Under the hollow plastic foot of a tamping rammer lies the piece that strikes soil and stones 683 times a minute, with up to 15 kN. The foot is 280 mm wide; from a datum O on the ground at mid-width its sole is flat from about 133 mm ahead to 101 mm behind, then rises 35° at the toe and 45° at the heel, ending 181 mm ahead and 115 mm behind. Four countersunk M12 bolts, leaning 13° forward, come up at ±66 mm, 60 mm ahead of O and 69 mm behind, and M8 countersunk screws hold the foot at ±116 mm (66 ahead, 86 behind) and at 0 and ±116 mm, 38 mm up the toe; no head may stand proud, and the yearly need is 3,000. Steel spacers in the foot, 20 mm across round the M12 bolts and 14 mm round the M8 screws, stand on the plate and take the clamping force.

Wear and blows call for steel: S355, 6 mm thick, laser cut, pressed and painted. The turned-up toe lets the foot climb over loose soil as it hops ahead. The inside bend radius is 12 mm, twice the thickness.

An M8 head needs about 3.5 mm of countersink, so it sits flush in the plate. An M12 head is 27 mm across and about 7.4 mm deep, which 6 mm of plate cannot hold, and it is tilted by 13° as well. The press therefore forms four conical dimples, square to the bolts and 10.6 mm deep along them: 3.6 mm from the sole to the middle of the head's face, and 7 mm beyond it. The middle of each head lies 3.5 mm above the sole; the tilt lowers one edge by 13.4 x sin 13° = 3.0 mm, which leaves 0.5 mm.

The dimples end in flat tops inside the foot, where the clamping force is taken.

CAD program (OpenSCAD, mm):

```openscad
// Ground plate.

$fn = 96;

LEAN = 13;
CLEAR_12 = 13;
SUNK_HEAD = 2.24;
FOOT_W = 280;
PLATE_T = 6;
PLATE_R = 12;
TOE = -135;
TOE_ANGLE = 35;
TOE_L = 60;
HEEL = 104;
HEEL_ANGLE = 45;
HEEL_L = 22;
SCREW_X = 116;
SIDE_SCREW = -66;
HEEL_SCREW = 86;
TOE_SCREW = 38;
BOLT_X = 66;
BOLT_Y = 63;
DIMPLE = 7;
SIDES = [1, -1];
eps = 0.01;

function polar(length, angle) = length * [cos(angle), sin(angle)];

// The line of the plate from toe to heel, lift above its underside.
function sole(lift, past = 0) =
    let (
        toe = polar(TOE_L + past, TOE_ANGLE),
        toe_lift = polar(lift, TOE_ANGLE),
        heel = polar(HEEL_L + past, HEEL_ANGLE),
        heel_lift = polar(lift, HEEL_ANGLE)
    )
    [
        [TOE - toe[0] + toe_lift[1], toe[1] + toe_lift[0]],
        [TOE + lift * tan(TOE_ANGLE / 2), lift],
        [HEEL - lift * tan(HEEL_ANGLE / 2), lift],
        [HEEL + heel[0] - heel_lift[1], heel[1] + heel_lift[0]]
    ];

// A bent slab between two lifts, with the bends of its upper face rounded.
module slab(top, bottom, past = 0) {
    r = PLATE_R + PLATE_T - top;
    lower = sole(bottom, past);
    rotate([90, 0, 90])
        linear_extrude(FOOT_W + 2 * past, center = true)
            offset(r = -r) offset(delta = r)
                polygon(concat(sole(top, past), [for (i = [3:-1:0]) lower[i]]));
}

// The cone that takes a bolt head, on the plate's lower (0) or upper face.
module dimple(lift) {
    tip = SUNK_HEAD * 6 + lift * sqrt(2);
    translate([0, 0, -14])
        cylinder(h = 14 + DIMPLE + lift, r1 = tip + 14, r2 = tip - DIMPLE - lift);
}

module at_bolt_heads() {
    for (y = [-BOLT_Y, BOLT_Y], x = [BOLT_X, -BOLT_X])
        translate([0, 5, 0])
            rotate([LEAN, 0, 0])
                translate([x, y, (3.5 - y * sin(LEAN)) / cos(LEAN)])
                    children();
}

// A countersunk screw hole, going up from its head.
module screw_hole() {
    head_r = SUNK_HEAD * 4;
    cylinder(h = 10, d = 11);
    translate([0, 0, -eps])
        cylinder(h = head_r + eps, r1 = head_r + eps, r2 = 0);
}

difference() {
    // the plate starts too thick below, and is trimmed to its underside with the dimples
    union() {
        slab(PLATE_T, -PLATE_T);
        at_bolt_heads() dimple(PLATE_T);
    }
    slab(0, -40, past = 40);

    at_bolt_heads() {
        dimple(0);
        cylinder(h = 30, d = CLEAR_12);
    }

    // countersunk screws, flush with the underside
    for (y = [SIDE_SCREW, HEEL_SCREW], s = SIDES)
        translate([s * SCREW_X, y, 0])
            screw_hole();
    translate([0, TOE, 0])
        rotate([-TOE_ANGLE, 0, 0])
            for (x = [SCREW_X, 0, -SCREW_X])
                translate([x, -TOE_SCREW, 0])
                    screw_hole();
}
```
